A spring balancer on a robot has a drum with a 35 mm rod sliding out of its front. Please design the guide that carries the rod, and with it the piston on the rod's inner end. Depths count inward from the drum's front face.

- Drum: 84 mm bore, 34.5 mm deep; four M6 threads on a 100 mm circle; the face is 132 mm across.
- Innermost spring: 86 mm inside, seated at 34 mm. It must not buckle onto the rod.
- Piston hub: comes no nearer than 224 mm.
- Rod end: a nut, 41 mm across flats, draws in to 23 mm.
- Bought parts to house: two plain bushes 35 × 39 × 20 and a wiper 35 × 45 × 7.

The stroke is about 215 mm, in dust and hose water. Yearly need: 150.

The further apart the bushes stand, the less the hanging piston can tilt the rod. I let the guide reach 211 mm into the drum, which leaves 13 mm to the piston's hub. The bushes' middles are then 154 mm apart. Between them the bore opens to 36 mm, so the guide's own metal stays clear of the rod.

The outside does a second job. At 82 mm it stands 2 mm inside the spring and steadies its front 177 mm. Towards the front it grows to 83.95 mm, which centres the guide in the drum.

The wiper sits outside the front bush and keeps dirt off it. Ahead of it a 56 mm mouth runs in to 28 mm, so the nut, 47 mm over its corners, stops 5 mm short of the floor. A 116 mm flange, 10 mm thick, takes the four screws with sunk heads. Everything is round, so I turn it from C45 bar.

CAD program (build123d, mm):

```python
"""Rod guide. Its two bushes carry the rod and the piston, and its outside steadies the inner spring.
z = 0 lies 336 inside the drum's front face, and z points out of the drum."""

import math
from build123d import *

PLAY = 0.05  # comes off a spigot's diameter
CLEARANCE = {3: 3.4, 4: 4.5, 5: 5.5, 6: 6.6, 8: 9, 10: 11, 12: 13.5, 16: 17.5, 20: 22, 24: 25}
COUNTERBORE = {4: 8, 5: 10, 6: 11, 8: 15, 10: 18, 12: 20, 16: 26, 20: 33, 24: 48}
DRUM_FRONT = 336
DRUM_FLOOR = 18
BUSH_WALL = 2
BUSH_L = 20
ROD_D = 35
GUIDE_D, GUIDE_BACK, GUIDE_FLANGE, GUIDE_FLANGE_T, GUIDE_PCD, GUIDE_MOUTH, WIPER_Z, WIPER = 84, 125, 116, 10, 100, 56, 301, (ROD_D, 45, 7)
SPRING_STEP = 8
HERE = Location()


def up(height):
    return Pos(0, 0, height)


def polar(radius, angle):
    return radius * math.cos(math.radians(angle)), radius * math.sin(math.radians(angle))


def circle_of(at, pcd, count, start=0):
    return [at * Pos(*polar(pcd / 2, start + 360 * k / count)) for k in range(count)]


def lifted(places, height):
    return [place * up(height) for place in places]


def outline(points, at=HERE):
    """A face through points (u, v) or (u, v, corner radius), lying on at and looking along its z."""
    spots, runs = [Vector(p[0], p[1]) for p in points], []
    for k, here in enumerate(spots):
        a, b = (spots[k - 1] - here).normalized(), (spots[(k + 1) % len(spots)] - here).normalized()
        radius, half = (points[k] + (0,))[2], math.radians(a.get_angle(b)) / 2
        back = radius / math.tan(half)
        runs.append((here + a * back, here + (a + b).normalized() * radius * (1 / math.sin(half) - 1), here + b * back) if radius else (here,))
    edges = []
    for run, following in zip(runs, runs[1:] + runs[:1]):
        edges += [Edge.make_three_point_arc(*run)] if len(run) == 3 else []
        edges.append(Edge.make_line(run[-1], following[0]))
    face = Face(Wire(edges))
    return (face if face.normal_at().Z > 0 else Face(Wire([e.reversed() for e in edges[::-1]]))).moved(at)


def spun(section, at=HERE, mode=Mode.ADD):
    """Revolves a half section of points (diameter, height) or (diameter, height, corner radius) about the z axis of at."""
    revolve(outline([(p[0] / 2, *p[1:]) for p in section], at * Rot(90, 0, 0)), Axis(at), mode=mode)


def chamfered(section):
    """Replaces each point (diameter, height, chamfer) by the two ends of its chamfer."""
    points = []
    for k, (d, z, *size) in enumerate(section):
        for other in (section[k - 1], section[(k + 1) % len(section)]) if size else ():
            step = size[0] / math.hypot((other[0] - d) / 2, other[1] - z)
            points.append((d + (other[0] - d) * step, z + (other[1] - z) * step))
        points += [] if size else [(d, z)]
    return points


FEATURES = []  # each machined feature as it is modelled, a list to write the machining programs from


def noted(kind, **sizes):
    FEATURES.append(dict(kind=kind, **sizes))


def cut_at(places, section):
    """Takes a round tool's half section out at each place."""
    tool = Solid.revolve(outline([(d / 2, z) for d, z in section], Rot(90, 0, 0)), 360, Axis.Z)
    add([tool.moved(place) for place in places], mode=Mode.SUBTRACT)


def turned(section):
    """A piece turned about z from bar: points (diameter, height) or (diameter, height, chamfer)."""
    noted("turned", section=chamfered(section))
    spun(chamfered(section))


def drilled(places, d, depth, sunk=0, head=0):
    """Through holes, depth long below their places; with sunk, a counterbore of the diameter head stands so high above them."""
    noted("hole", places=places, d=d, depth=depth, sunk=sunk, head=head)
    cut_at(places, [(0, -depth), (d, -depth), (d, 0), *([(head, 0), (head, sunk), (0, sunk)] if sunk else [(0, 0)])])


def screw_holes(places, m, depth, sunk=0):
    drilled(places, CLEARANCE[m], depth, sunk, COUNTERBORE.get(m, 0))


GUIDE_HOLES = circle_of(up(DRUM_FRONT), GUIDE_PCD, 4, 45)

seat, bore, front, pilot, mouth = ROD_D + 2 * BUSH_WALL, ROD_D + 1, DRUM_FRONT + GUIDE_FLANGE_T, DRUM_FRONT - DRUM_FLOOR - 3 * SPRING_STEP, WIPER_Z + WIPER[2]
with BuildPart() as guide:
    turned([(seat, GUIDE_BACK, 0.5), (GUIDE_D - 2, GUIDE_BACK, 5), (GUIDE_D - 2, pilot - 4), (GUIDE_D - PLAY, pilot), (GUIDE_D - PLAY, DRUM_FRONT), (GUIDE_FLANGE, DRUM_FRONT, 0.5), (GUIDE_FLANGE, front, 1), (GUIDE_MOUTH, front, 1), (GUIDE_MOUTH, mouth),
            (WIPER[1], mouth, 0.5), (WIPER[1], WIPER_Z), (seat, WIPER_Z, 0.5), (seat, WIPER_Z - BUSH_L - 1), (bore, WIPER_Z - BUSH_L - 1), (bore, GUIDE_BACK + BUSH_L + 1), (seat, GUIDE_BACK + BUSH_L + 1)])
    screw_holes(lifted(GUIDE_HOLES, GUIDE_FLANGE_T - 6.5), 6, GUIDE_FLANGE_T - 6.5, 6.5)

result = guide.part
```
